Seal the cast cover over a robot's belt drive against dust and water jets, on 300 arms a year. The origin is the large pulley's axis, with x forward. Cover and forearm share an outline with corners at (130, ±142), rounded to 122 mm, and (−400, ±90), rounded to 30 mm. M8 screws stand at x = −247, −107 and 36 with y = ±91, and at (−384, 0) and (107, 0). The cover's screw bosses reach 16 mm inward of the screws. On the forearm, two ribs rise through the joint at x = −165 to 13 and |y| = 50 to 98, milled away within 22 mm of the screws at x = −107. The joint closes to 1.2 mm. Grease mist and summer heat reach it, and fitters open it for each belt change.

Grease and water both reach the joint, so it is nitrile rubber. A 1.5 mm sheet closed to 1.2 mm is squeezed by a fifth.

The shape is flat and needs no tool if it is laser-cut, which suits 300 a year.

The outside follows the castings. The main opening runs from x = −364 to 86 and |y| up to 76, so the rubber lies under nearly all of each screw boss and stays clear of the belt. The eight screw holes are 9 mm.

The ribs need more room. The gasket is cut back 2 mm beyond their ends and outer sides, so it can't ride up on their roots. A strip outside them, 13 mm wide at its narrowest, keeps the seal unbroken. At the two middle screws, 20 mm radius tabs fill the milled pockets and also stay 2 mm clear of the ribs.

CAD program (FreeCAD, mm):

```python
"""Cover gasket."""

import math
import FreeCAD as App
import Part
from FreeCAD import Vector

CLEARANCE = {3: 3.4, 4: 4.5, 5: 5.5, 6: 6.6, 8: 9, 10: 11, 12: 13.5, 16: 17.5, 24: 26}
Z = Vector(0, 0, 1)


def grid_of(xs, ys):
    return [Vector(x, y, 0) for x in xs for y in ys]


def mirrored(half):
    """A closed outline from its half above the first axis."""
    return [*half, *[(x, -y, r) for x, y, r in reversed(half) if y]]


def rectangle(x0, x1, y0, y1, r):
    return [(x0, y0, r), (x1, y0, r), (x1, y1, r), (x0, y1, r)]


def corners(points):
    """Start, middle and end of the arc at each corner (x, y, radius)."""
    for before, point, after in zip(points[-1:] + points, points, points[1:] + points[:1]):
        p, r = Vector(point[0], point[1], 0), point[2]
        u = (Vector(before[0], before[1], 0) - p).normalize()
        v = (Vector(after[0], after[1], 0) - p).normalize()
        half, inward = u.getAngle(v) / 2, (u + v).normalize()
        centre = p + inward * (r / math.sin(half))
        yield p + u * (r / math.tan(half)), centre - inward * r, p + v * (r / math.tan(half))


def outline(points):
    """The face within straight sides and rounded corners."""
    bends, edges = list(corners(points)), []
    for (start, middle, end), following in zip(bends, bends[1:] + bends[:1]):
        edges.append(Part.Arc(start, middle, end).toShape())
        edges.append(Part.makeLine(end, following[0]))
    return Part.Face(Part.Wire(edges))


CHEEK_R = 130
CHEEK = mirrored([(CHEEK_R, 142, 122), (-400, 90, 30)])
COVER_SPOTS = [*grid_of([-247, -107, 36], [-91, 91]), *grid_of([-384, 107], [0])]
CHEEK_RIB = dict(rear=-165, front=13, outer=98, lobe_room=44)
RIB_LOBES = [spot for spot in COVER_SPOTS if CHEEK_RIB["rear"] < spot.x < CHEEK_RIB["front"]]
GASKET, RIB_GAP = 1.5, 2


def cover_gasket():
    r = CHEEK_RIB
    gasket = outline(CHEEK).extrude(Z * GASKET)
    rib_room = rectangle(r["rear"] - RIB_GAP, r["front"] + RIB_GAP, -r["outer"] - RIB_GAP, r["outer"] + RIB_GAP, RIB_GAP)
    gasket = gasket.cut(outline(rib_room).extrude(Z * GASKET))  # room for the cheek's ribs

    # each lobe's seam is turned outward, into the rim
    lobes = [
        Part.makeCylinder(r["lobe_room"] / 2 - RIB_GAP, GASKET, spot).rotated(spot, Z, math.copysign(90, spot.y))
        for spot in RIB_LOBES
    ]
    gasket = gasket.fuse(lobes).removeSplitter()

    gasket = gasket.cut(outline(rectangle(-364, 86, -76, 76, 30)).extrude(Z * GASKET))
    holes = [Part.makeCylinder(CLEARANCE[8] / 2, GASKET, spot) for spot in COVER_SPOTS]
    return gasket.cut(holes).removeSplitter()


result = cover_gasket()
Part.show(result)
```
